This screw sets the outlet pressure of a small gas regulator by loading its spring. Measure down from the top of the aluminium block.

The block is tapped M14 × 1 to 7.4 mm. Below that a plain 13 mm bore runs to 9 mm, where the drill's cone narrows it to 12 mm. The spring is 10.4 mm across, of 1.5 mm wire, and stands on the piston at 11.5 mm. At the normal 0.7 MPa it must be 9 mm long, and it pushes with about 90 N. The outlet's gas on the piston balances 79 N of that; the rest pushes the valve's ball off its seat, against the gas of full canisters at 5.9 MPa and a light spring of 2 N. Its rate is about 28 N/mm, and the piston's area is 113 mm².

At that setting nothing may stand above the block. No one should be able to wind the pressure past about 0.85 MPa. The spring's room has to breathe. A fitter sets it once with a hexagon key, then locks it with thread locker. Fifty a year.

The spring needs 9 mm and ends 11.5 mm down, so its upper seat lies 2.5 mm below the top. I make the screw a cup: a 2.5 mm web flush with the block, and a 10.8 mm pocket that holds the spring central.

The cup's skirt doubles as the limit. It reaches 8.9 mm down, with its last 2 mm turned to 12.7 mm to clear the thread, and lands on the cone, 9.1 mm down, after about a fifth of a turn more. A fifth of a millimetre × 28 N/mm over 113 mm² adds roughly 0.05 MPa, which keeps the outlet at 0.75 while the canisters are full. As they run down, the ball takes only its spring's 2 N. The outlet then climbs to 88 N over 113 mm², or 0.78 MPa, and to 0.83 with the screw on its stop. A skirt of 8.6 mm would leave half a turn: that stops at 0.82 with full canisters, but at 0.90 with nearly empty ones, which is 0.05 too much. That fifth adds only 5 N, so a spring that is weaker by more than this needs a shim under it to reach 0.7 MPa. One that is stronger by more than 3 N would pass 0.85 on the stop, so the fitter weighs each spring at 9 mm first and leaves such a one out.

A 4 mm hexagon is broached right through the web, so the key's socket is also the vent.

The skirt's wall is 0.95 mm and carries only its own landing. 6061-T6 is ample for 90 N on about six turns of thread. It is turned in one chucking and anodised black.

The part in CadQuery (millimetres):

```python
"""Regulator screw."""

import math
import cadquery as cq

ADJUSTER_D, ADJUSTER_T, ADJUSTER_LENGTH = 14, 2.5, 8.9  # set once and locked; a fifth of a turn further, at 0.83 MPa with nearly empty canisters, it meets its stop
REGULATOR_SPRING_OUTER = 10.4

ADJUSTER_THREAD = ADJUSTER_LENGTH - 2
ADJUSTER = [
    (0, -ADJUSTER_LENGTH),
    ((ADJUSTER_D - 1.3) / 2, -ADJUSTER_LENGTH),
    ((ADJUSTER_D - 1.3) / 2, -ADJUSTER_THREAD),
    (ADJUSTER_D / 2, 0.65 - ADJUSTER_THREAD),
    (ADJUSTER_D / 2, 0),
    (0, 0),
]
ADJUSTER_AF = 4.05

pocket = (
    cq.Workplane("XY", origin=(0, 0, -ADJUSTER_LENGTH))
    .circle((REGULATOR_SPRING_OUTER + 0.4) / 2)
    .extrude(ADJUSTER_LENGTH - ADJUSTER_T)
)
hexagon = (
    cq.Workplane("XY")
    .polygon(6, ADJUSTER_AF / math.cos(math.pi / 6))
    .extrude(-ADJUSTER_T)
)

screw = (
    cq.Workplane("XZ")
    .polyline(ADJUSTER)
    .close()
    .revolve(360, (0, 0), (0, 1))
    .cut(pocket)
    .cut(hexagon)
)

result = screw
```
